- Where it works: opposite a servo's output, between the servo's back and the small ball bearing that supports the link's second cheek.
- Datum: the servo's back face, outward positive.
- Servo: a recess 7.08 mm across and 1 mm deep, with an M3 thread below it.
- Link cheek: from 7 to 9 mm, with an 8.03 mm hole.
- Bearing: 3 × 8 × 4 mm, its 0.9 mm flange on the cheek's outer face. The inner ring is 4.3 mm across; the shields stand back 0.3 mm out to 6.6 mm.
- An M3 × 16 screw passes through the bearing into the servo.
- The link is already in place, so everything must enter from outside, and nothing may drop into the joint.
- Radial load at the bearing: up to 25 N.
- 900 are used each year.

The part sets the bearing's distance and must not rub on its outer ring. From the recess's floor at −1 to the bearing's inner end at 9.9 − 4 = 5.9 mm, the length is 6.9 mm.

It is turned from 7075-T6 bar, 7 mm across: a close fit in the recess, and small enough to pass through the cheek's hole. A nose 5 mm across and 0.6 mm long touches only the inner ring, because the shields stand back.

The bore is threaded M3. Run up the screw, the spacer clamps the bearing on it, and screw, bearing and spacer go in as one unit. A plain bore would let the spacer fall off inside the joint.

With 25 N acting 7.9 mm from the servo's back, the tube's section modulus of 33 mm³ gives about 6 MPa.

The model, in build123d:

```python
"""Idler spacer. Locks the idler bearing on its screw; the three then go through the cheek as one, and seat in the servo's back.

z = 0 is the floor of the servo's recess, 1 mm below its back face; +z points outward.
"""

from build123d import *

FRAME = 2
M3_TAP = 3
LEAD_IN = 0.3  # chamfer on turned pieces
HORN_FACE = 7
BEARING_W = 4
BEARING_LIP = 0.9
SPACER_D, SPACER_NOSE, SPACER_NOSE_L, SPACER_SEAT = 7, 5, 0.6, 1
SPACER_L = SPACER_SEAT + HORN_FACE + FRAME + BEARING_LIP - BEARING_W
ON_FLOOR = (Align.CENTER, Align.CENTER, Align.MIN)

with BuildPart() as spacer:
    Cylinder(SPACER_D / 2, SPACER_L - SPACER_NOSE_L, align=ON_FLOOR)
    chamfer(spacer.edges().filter_by(GeomType.CIRCLE), LEAD_IN)
    Cylinder(SPACER_NOSE / 2, SPACER_L, align=ON_FLOOR)
    Hole(M3_TAP / 2)

result = spacer.part
```
